A toothed belt on each axis of a benchtop dispensing robot turns back round a free-running wheel. Design that wheel; 800 are needed a year.

Heights count from the axle's collar.

- Two 685 ball bearings (bore 5, outside 11, width 5 mm) carry it. Their inner rings sit on a fixed axle between the collar at 0 and a clip at 11 mm.
- The belt is 9 mm wide and runs from 1 to 10 mm. Its teeth face the wheel and are 1.1 mm high; its back is 1.3 mm thick.
- The axle's position is set to suit the wheel's diameter.
- As the belt is tensioned, screw heads come as near as 12.9 mm to the axis.
- Each strand pulls 50 N at rest and 180 N at most. The belt runs at up to 500 mm/s, indoors.
- The wheel must keep the belt from wandering off.

At the belt's limit the two strands load the wheel with 2 × 180 = 360 N, or 180 N a bearing. It passes no torque, so a smooth tread under the tooth tips will do and no teeth need cutting.

The wheel is turned from 6061 bar. Tread and both bearing seats are cut in one chucking, so they run true to each other.

The tread is 18 mm across, which leaves 3.5 mm of wall around the 10.99 mm press seats. A 1 mm rib of 9.6 mm bore parts the bearings and stops their outer rings. With two 5 mm bearings this makes 11 mm, the distance from collar to clip. Lead-ins of 0.3 mm start the bearings straight.

Flanges 0.8 mm thick leave 9.4 mm for the 9 mm belt. They stand 3 mm above the tread, higher than the belt's 2.4 mm, and their 24 mm diameter clears the screw heads by 0.9 mm at the closest.

CAD program (build123d, mm):

```python
"""Idler."""

from build123d import *

IDLER_R = 9
IDLER_FLANGE_D = 24
IDLER_FLANGE = 0.8
IDLER_W = 11
BEARING_D = 11
BEARING_W = 5
IDLER_SEAT_D, IDLER_RIB_D, IDLER_LEAD = BEARING_D - 0.01, 9.6, 0.3  # seat N7


def outline(plane, corners):
    """A sketch through corners (u, v), or (u, v, radius) where they are rounded."""
    with BuildSketch(plane) as shape:
        Polygon(*[corner[:2] for corner in corners], align=None)
        for u, v, *radius in corners:
            if radius:
                fillet(shape.vertices().sort_by_distance((u, v, 0))[0], radius[0])
    return shape.sketch


def turned(profile):
    """A round piece from its half section (radius, z)."""
    revolve(outline(Plane.XZ, profile), Axis.Z)


with BuildPart() as idler:
    rim, seat, rib = IDLER_FLANGE_D / 2, IDLER_SEAT_D / 2, IDLER_RIB_D / 2
    half = [(rib, BEARING_W), (seat, BEARING_W), (seat, IDLER_LEAD), (seat + IDLER_LEAD, 0), (rim, 0), (rim, IDLER_FLANGE), (IDLER_R, IDLER_FLANGE)]
    turned(half + [(r, IDLER_W - z) for r, z in half[::-1]])

result = idler.part
```
